- Last gear wheel of a robot's forearm drive; it turns the forearm tube. Datum: the tube's shoulder, z toward the tube's end.
- Tube seat: Ø100.09 from the shoulder to a circlip at z = 56. The tube is ductile iron, with a Ø64 bore there. A 16 × 10 × 45 key, 6 deep in the tube, is centred at z = 28.
- Mating pinion: 17 teeth, module 3, 20°, shift +0.4, teeth from z = 3 to 58, at 150 mm centre distance.
- The housing's face is at z = 2, with a Ø214 opening round the tube. Another wheel sweeps in to 64 mm from the axis from z = 60 on.
- Torque 1,577 Nm rated, 3,000 Nm peak, both ways, in oil.
- Fitters must be able to draw the wheel off.
- 2,000 a year.

Centre distance and pinion settle the teeth: 2 × 150 / 3 − 17 = 83. A shift of −0.4 matches the pinion's +0.4 and keeps the distance.

At peak torque the tooth force is 3,000 / 0.1245 = 24 kN. The face is 52 mm wide, from z = 4 to 56, inside the pinion's length and clear of the next wheel. That makes 463 N per millimetre, which calls for hard flanks on a tough core: 16MnCr5, hobbed and case-hardened.

The rim stays 2 mm off the housing. Only a 136 mm hub goes on to the shoulder, through the opening.

The bore is 100 mm on a 100.09 mm seat, so the wheel is shrunk on. The fit holds an estimated 5,200 Nm, above the peak, and takes the reversals without play. The key is a reserve.

A shrunk wheel needs a way off, so three M12 puller threads sit on a 170 mm circle in the open face.

The model, in build123d:

```python
"""Axis 4 wheel. Here z = 0 is the housing's face, so the tube's shoulder is at z = -2; z runs toward the tube's end."""

import math
from collections import namedtuple
from build123d import *

UP, DOWN, FORE, AFT, LEFT, RIGHT = (Vector(v) for v in ((0, 0, 1), (0, 0, -1), (1, 0, 0), (-1, 0, 0), (0, 1, 0), (0, -1, 0)))
Seat = namedtuple("Seat", "name at out d height cored mouth island", defaults=(0, 0, 0))  # cored: what is open already; mouth: where the lead-in is; island: what stays in the middle
Flat = namedtuple("Flat", "name at out size height")
Groove = namedtuple("Groove", "name at out d width")  # in the wall of a bore
Holes = namedtuple("Holes", "name at out d depth kind sink pitch", defaults=("clear", None, None))  # kind: clear, blind, tap or ream; sink: counterbore


def polar(radius, angle, about=(0, 0)):
    return about[0] + radius * math.cos(math.radians(angle)), about[1] + radius * math.sin(math.radians(angle))


def evenly(count, first=0):
    return [first + 360 * k / count for k in range(count)]


def spots(at, out, pairs):
    """Points on the face through at; pairs are (x, y), (x, z) or (y, z), whichever lie in it."""
    u, v = (LEFT, UP) if out.X else (FORE, UP) if out.Y else (FORE, LEFT)
    return [Vector(at) + u * a + v * b for a, b in pairs]


def ring(at, out, circle, angles):
    return spots(at, out, [polar(circle / 2, a) for a in angles])


def corners(a, b):
    return [(a, b), (-a, b), (-a, -b), (a, -b)]


LEAD_IN = 0.8
KEY_PLAY = 0.02
PITCH = {3: 0.5, 4: 0.7, 5: 0.8, 6: 1, 8: 1.25, 10: 1.5, 12: 1.75, 16: 2, 20: 2.5, 24: 3}
DRILL_POINT = 0.182
JIG_POINT = 0.3
PINION_TEETH = 17
OUTPUT_MODULE = 3
WHEEL_4_TEETH = 83
SHIFT = 0.4
THINNING = {1: 0.03, 2: 0.03, 3: 0.01}
COVER_FLOOR = 99
WHEEL_BAND = (2, 54)
TUBE_KEY = (16, 10, 45, 6)
WHEEL_4_SEAT = 100
WHEEL_4_HUB = (-2, WHEEL_BAND[1])


def facing(at, out):
    return Plane(at, x_dir=out.cross(LEFT if out.X else FORE).cross(out), z_dir=out)


def contour(points):
    """A closed wire through (u, v) or (u, v, corner radius)."""
    flat, legs = [Vector(p[0], p[1]) for p in points], []
    for k, (p, here) in enumerate(zip(points, flat)):
        if len(p) < 3:
            legs.append([here])
            continue
        a, b = (flat[k - 1] - here).normalized(), (flat[(k + 1) % len(flat)] - here).normalized()
        half = math.acos(a.dot(b)) / 2
        legs.append([here + a * (p[2] / math.tan(half)), here + (a + b).normalized() * (p[2] / math.sin(half) - p[2]), here + b * (p[2] / math.tan(half))])
    return Wire([edge for leg, onward in zip(legs, legs[1:] + legs[:1]) for edge in ([Edge.make_three_point_arc(*leg)] if len(leg) > 1 else []) + [Edge.make_line(leg[-1], onward[0])]])


def turned(profile, plane=Plane.XY):
    """(radius, height[, corner radius]) revolved about the plane's normal."""
    with BuildPart() as body:
        revolve(Plane(plane.origin, x_dir=plane.x_dir, z_dir=-plane.y_dir) * Face(contour(profile)), Axis(plane.origin, plane.z_dir))
    return body.part


def sleeve(bore, outside, start, end, plane=Plane.XY):
    return turned([(bore / 2, start), (outside / 2, start), (outside / 2, end), (bore / 2, end)], plane)


def prism(plane, wire, start, end):
    with BuildPart() as body:
        extrude(plane.offset(start) * Face(wire), end - start, dir=plane.z_dir)
    return body.part


def drilled(holes):
    """Drill diameter and depth for a set of holes."""
    if holes.kind == "tap":
        pitch = holes.pitch or PITCH[holes.d]
        return round(holes.d - pitch + 0.01, 1), holes.depth + 2.5 * pitch
    return (holes.d - 0.2, holes.depth + 0.5) if holes.kind == "ream" else (holes.d, holes.depth)


def cutters(feature):
    """The metal that a machined feature takes away."""
    if isinstance(feature, Flat):
        return [prism(facing(feature.at, feature.out), contour(corners(feature.size[0] / 2, feature.size[1] / 2)), 0, feature.height + 0.5)]
    if isinstance(feature, Groove):
        return [sleeve(0, feature.d, 0, feature.width, facing(feature.at, feature.out))]
    r = feature.d / 2
    if isinstance(feature, Seat):
        top = feature.height + 0.5
        wall = [(r, feature.mouth - LEAD_IN), (r + LEAD_IN + 0.5, feature.mouth + 0.5)] if feature.mouth else [(r, top)]
        return [turned([(feature.island / 2, 0), (r, 0), *wall, (feature.island / 2, wall[-1][1])], facing(feature.at, feature.out))]
    drill, deep = drilled(feature)
    point = 0 if feature.kind == "clear" else drill * (JIG_POINT if feature.kind == "blind" or max(map(abs, feature.out)) < 1 else DRILL_POINT)
    mouth = [(feature.sink[0] / 2, 2), (feature.sink[0] / 2, -feature.sink[1]), (r, -feature.sink[1])] if feature.sink else [(r, 2)]
    foot = [(r, -feature.depth), (drill / 2, -feature.depth)] if drill < feature.d else []
    tool = turned([(0, 2), *mouth, *foot, (drill / 2, -deep), (0, -deep - point)])
    return [facing(p, feature.out).location * tool for p in feature.at]


def teeth(module, count, shift=0.0, thinning=0.12):
    """A 20 degree involute outline with a tooth on +x."""
    pitch, slope = module * count / 2, math.radians(20)
    base, root, tip = pitch * math.cos(slope), pitch + (shift - 1.25) * module, pitch + (shift + 1) * module
    involute = lambda a: math.tan(a) - a
    half = lambda r: math.degrees((module * (math.pi / 2 + 2 * shift * math.tan(slope)) - thinning) / (2 * pitch) + involute(slope) - involute(math.acos(base / r)))
    arcs = lambda flank: [Edge.make_three_point_arc(*flank[k:k + 3]) for k in range(0, len(flank) - 1, 2)]
    foot, edges = max(base, root), []
    radii = [foot + share * (tip - foot) for share in ((0, 0.15, 0.35, 0.65, 1) if shift > 0 else (0, 0.45, 1))]
    for a in evenly(count):
        up, down = [polar(r, a - half(r)) for r in radii], [polar(r, a + half(r)) for r in radii[::-1]]
        edges += [Edge.make_line(polar(root, a - half(foot)), up[0])] if foot > root else []
        edges += [*arcs(up), Edge.make_line(up[-1], down[0]), *arcs(down)]
        edges += [Edge.make_line(down[-1], polar(root, a + half(foot)))] if foot > root else []
        edges.append(Edge.make_line(polar(root, a + half(foot)), polar(root, a + 360 / count - half(foot))))
    return Wire(edges)


def profile_shift(count):
    return SHIFT if count == PINION_TEETH else -SHIFT


def tip_radius(module, count):
    return module * (count / 2 + 1 + profile_shift(count))


def gear(blank, module, count, band, *cuts):
    """A turned blank, hobbed over band."""
    with BuildPart() as wheel:
        add(turned(blank))
        extrude(Plane.XY.offset(band[0]) * Face(Wire.make_circle(tip_radius(module, count) + 2), [teeth(module, count, profile_shift(count), THINNING[module])]), band[1] - band[0], dir=UP, mode=Mode.SUBTRACT, clean=False)
        if cuts:
            add(cuts, mode=Mode.SUBTRACT, clean=False)
    return wheel.part


def wheel_blank(bore, hub_d, hub, tip, band, web=None):
    """Half section, from the bore along the lower face, over the rim and back along the upper face."""
    lower = [(hub_d / 2, hub[0]), (hub_d / 2, band[0])] * (hub[0] < band[0])
    upper = [(tip - 16, band[1]), (tip - 22, web), (hub_d / 2 + 6, web), (hub_d / 2, hub[1])] if web else [(hub_d / 2, band[1]), (hub_d / 2, hub[1])] * (hub[1] > band[1])
    return [(bore / 2, hub[0] + 0.5), (bore / 2 + 0.5, hub[0]), *lower, (tip, band[0]), (tip, band[1]), *upper, (bore / 2, hub[1])]


def keyway(key, bore):
    half, top = (key[0] + KEY_PLAY) / 2, keyway_top(key, bore)
    return prism(Plane.XY, contour([(0, -half), (top, -half), (top, half), (0, half)]), -10, COVER_FLOOR)


def keyway_top(key, bore):
    return bore / 2 - key[3] + key[1] + 0.3


TOPPING = 0.02  # the hob skims the tips
WHEEL_4 = wheel_blank(WHEEL_4_SEAT, 136, WHEEL_4_HUB, tip_radius(OUTPUT_MODULE, WHEEL_4_TEETH) + TOPPING, WHEEL_BAND)
WHEEL_4_PULLER = Holes("puller", ring((0, 0, WHEEL_BAND[1]), UP, 170, evenly(3, 60)), UP, 12, 18, "tap")

result = gear(WHEEL_4, OUTPUT_MODULE, WHEEL_4_TEETH, WHEEL_BAND, keyway(TUBE_KEY, WHEEL_4_SEAT), *cutters(WHEEL_4_PULLER))
```
